- Job: closes the underside of a robot vacuum in front of its left wheel, and keeps the wheel arm's pivot in its trough.
- Datum: robot's centre and top face; x left, y forward, z toward the floor (floor at 75).
- Pivot sleeve: axis along x at y 60, z 44.5, from x 90 to 118; 27.6 mm across at x 90, 28.2 at x 118. It swings through 27° and must turn freely.
- Chassis pocket: seat at z 58.9; x from 70 outward to the chassis's edge at radius 149.2, y 51 to 79, plus a tongue x 70 to 96 back to y 35. A sensor housing bites into the front edge at x 119 to 127, as far as y 75.
- Screw bosses for 2.2 mm screws: (84, 71.7) and (77.5, 41.7).
- Underside: flush with the belly, at z 65 to radius 137.5, then rising 8 mm over 22.5 mm. A low mound round (90, 98) swells it to about z 67.4 at the front edge.
- The dropped arm reaches z 61.4 at y 51.
- Load: arm and wheel, 115 g, hang on it when the robot is lifted; allow 11 N for jolts.
- 100,000 a year; dust and damp.

The cover is half floor panel, half bearing cap. One ABS moulding does both, since the pivot only swings through 27° and 11 N is little for two screws.

The skin is 1.8 mm thick and follows the belly, so that nothing catches on rugs. The sloping part is left plain for the same reason: it lies at z 62.2 at (131.5, 62), and a 5 mm button there that ended at z 63.2 would stand out by 1 mm at its middle and about 1.5 mm toward its outer side. Walls of about 1.5 mm, 3 mm at the outer end, run up to the seat at z 58.9. The edge beside the wheel has no wall: the dropped arm reaches z 61.4 there and would strike one.

Two ribs, about 2.2 mm thick, stand across the sleeve at x 92 and 114. Their hollows have radii of 13.95 and 14.18 mm, which follow the sleeve's taper and leave about 0.1 mm of play. Their roots are rounded by 0.5 mm, where a jolt bends the skin.

The screw heads sit in 5.6 mm recesses at z 62.6, below the surface. The open edge leans 3°, since the mould's halves shut on each other along it.

The part in CadQuery (millimetres):

```python
"""Left wheel cover."""

import math
import cadquery as cq

WALL = 2.0
THIN = 1.5
DRAFT = 0.6
SHUT_OFF = 3  # the lean of an edge along which the mould's halves shut on each other
THIN_CORNER = 0.75
ROOT = 0.5
CLEAR = 2.5
HEAD_ROOM = 5.6
BODY_R = 160
FRONT_R = 149.2
FLAT_R = 137.5
BELLY = 65
RIM = 57
OVER = 72  # a height beyond the belly, for features that the belly trims
CLIFF_ANGLE = 52.3
CLIFF_R = 147.6
CLIFF_SIZE = (27.4, 7.4)
PIVOT_Y = 60
PIVOT_Z = 44.5
WELL_X = (96, 119.7)
WELL_Y = (-28.6, 51.3)
COVER = [(70.3, 35.5, 9), (70.3, 79, 6)]  # the corners away from the well
COVER_SEAT, COVER_SCREWS, COVER_SCREW_Z = 58.9, [(84, 71.7), (77.5, 41.7)], 62.6
COVER_GATE = (139.2, 52.4)  # a small flat at the cover's outer corner takes the gate
SADDLES = [(92, 13.95), (114, 14.18)]
BRUSH_X = 90
BRUSH_Y = 98
MOUND_R = 39
MOUND_Z = 67.6
DISH_R = 14.8


def outline(*corners):
    """A polygon of corners (x, y) or, rounded, (x, y, radius)."""
    points = [tuple(c[:2]) for c in corners]
    sketch = cq.Sketch().polygon(points + points[:1])
    for x, y, r in (c for c in corners if len(c) > 2):
        sketch.reset().vertices(cq.selectors.NearestToPointSelector((x, y, 0))).fillet(r)
    return sketch.reset()


def turned(*corners):
    """A profile of corners (r, z), revolved about z."""
    return cq.Workplane("XZ").placeSketch(outline(*corners)).revolve(360, (0, 0, 0), (0, 1, 0))


def cone(flat_r, flat_z, slope):
    far = BODY_R + 12
    return turned((0, -20), (far, -20), (far, flat_z - (far - flat_r) * slope), (flat_r, flat_z), (0, flat_z))


def underside():
    mound = (
        turned((0, 50), (MOUND_R + 3, 50), (MOUND_R + 3, BELLY - 0.9), (MOUND_R - 6.5, MOUND_Z - 0.7, 45), (DISH_R, MOUND_Z), (0, MOUND_Z))
        .translate((BRUSH_X, BRUSH_Y, 0))
        .intersect(cone(FLAT_R - 4, MOUND_Z + 0.5, 0.55))
    )
    return cone(FLAT_R, BELLY, (BELLY - RIM) / (BODY_R - FLAT_R)).union(mound)


def well(x, y, r, start, angle):
    """The space beside the cover, with its corner at (x, y) at start; it widens upward."""
    wider = (OVER - start) * math.tan(math.radians(angle))
    left, back = x - wider, y + wider
    sketch = outline((left, 20), (BODY_R, 20), (BODY_R, back), (left, back, r + wider))
    return cq.Workplane(origin=(0, 0, OVER)).placeSketch(sketch).extrude(start - OVER, taper=angle)


def cliff(clear):
    """The space round the cliff's near end; it widens upward."""
    wider = (OVER - COVER_SEAT) * math.tan(math.radians(DRAFT))
    w = CLIFF_SIZE[0] / 2 + clear + wider
    h = CLIFF_SIZE[1] / 2 + clear + wider
    return (
        cq.Workplane(origin=(0, 0, OVER))
        .transformed(rotate=(0, 0, -CLIFF_ANGLE))
        .moveTo(w / 2, CLIFF_R + (40 - h) / 2)
        .rect(w, 40 + h)
        .extrude(COVER_SEAT - OVER, taper=DRAFT)
    )


def front(r):
    return cq.Workplane(origin=(0, 0, COVER_SEAT)).circle(r).extrude(OVER - COVER_SEAT, taper=DRAFT)


def cover_block(inset, end_x):
    """The cover's outline, drawn in by inset, with drafted sides."""
    (x, y0, r0), (_, y1, r1) = COVER
    sketch = outline(
        (x + inset, y0 + inset, r0 - inset),
        (end_x, y0 + inset),
        (end_x, y1 - inset),
        (x + inset, y1 - inset, r1 - inset),
    )
    return (
        cq.Workplane(origin=(0, 0, COVER_SEAT))
        .placeSketch(sketch)
        .extrude(OVER - COVER_SEAT, taper=DRAFT)
        .cut(well(WELL_X[0] - inset, WELL_Y[1] + inset, 2 + inset, COVER_SEAT, DRAFT))
        .cut(cliff(1.6 + inset))
    )


def cover_blank():
    """It leans along its open edge, where the mould's halves shut."""
    return (
        cover_block(0, COVER_GATE[0])
        .intersect(front(FRONT_R))
        .cut(well(WELL_X[0] + 0.7, WELL_Y[1] + 0.05, 1.3, COVER_SEAT - 1, SHUT_OFF))
    )


def rim(faces):
    """The edges round a patch of faces."""
    edges = [edge for face in faces for edge in face.Edges()]
    return [edge for edge in edges if sum(edge.isSame(other) for other in edges) == 1]


belly = underside()

# the room inside, open toward the well
opening_x = WELL_X[0] + THIN
opening = (
    cq.Workplane(origin=((opening_x + BODY_R) / 2, 52.5, COVER_SEAT))
    .rect(BODY_R - opening_x, 15)
    .extrude(OVER - COVER_SEAT, taper=DRAFT)
)
room = (
    cover_block(THIN, BODY_R - THIN)
    .union(opening)
    .intersect(front(FRONT_R - 3))
    .intersect(belly.translate((0, 0, -1.8)))
)
ceiling = [face for face in room.faces().vals() if face.normalAt().z > 0.5]
room = room.newObject([edge for edge in rim(ceiling) if edge.positionAt(0.5).x < WELL_X[1]]).fillet(THIN_CORNER)

cover = cover_blank().cut(room)
for d, (x, y) in zip((8.2, 10), COVER_SCREWS):
    cover = cover.union(cq.Workplane(origin=(x, y, COVER_SEAT)).circle(d / 2).extrude(OVER - COVER_SEAT, taper=-DRAFT))
for x, r in SADDLES:  # they keep the arm's sleeve in its trough
    sleeve = cq.Workplane("YZ", origin=(x - 2, PIVOT_Y, PIVOT_Z)).circle(r).extrude(4)
    saddle = cq.Workplane(origin=(x, PIVOT_Y, OVER)).rect(2.4, 16).extrude(PIVOT_Z + 10 - OVER, taper=DRAFT)
    cover = cover.union(saddle.cut(sleeve))
cover = cover.intersect(belly)


def saddle_root(edge):
    at = edge.positionAt(0.5)
    on_saddle = abs(at.y - PIVOT_Y) < 8.1 and any(abs(at.x - x) < 1.3 for x, _ in SADDLES)
    return on_saddle and at.z > BELLY - WALL and abs(edge.tangentAt(0.5).y) > 0.9 and edge.Length() < 17


cover = cover.newObject([edge for edge in cover.edges().vals() if saddle_root(edge)]).fillet(ROOT)

heads = (
    cq.Workplane(origin=(0, 0, COVER_SCREW_Z))
    .pushPoints(COVER_SCREWS)
    .circle(HEAD_ROOM / 2)
    .extrude(OVER - COVER_SCREW_Z, taper=-DRAFT)
)
shanks = (
    cq.Workplane(origin=(0, 0, COVER_SEAT - 1))
    .pushPoints(COVER_SCREWS)
    .circle(CLEAR / 2)
    .extrude(OVER - COVER_SEAT + 1)
)
cover = cover.cut(heads).cut(shanks)

result = cover
```
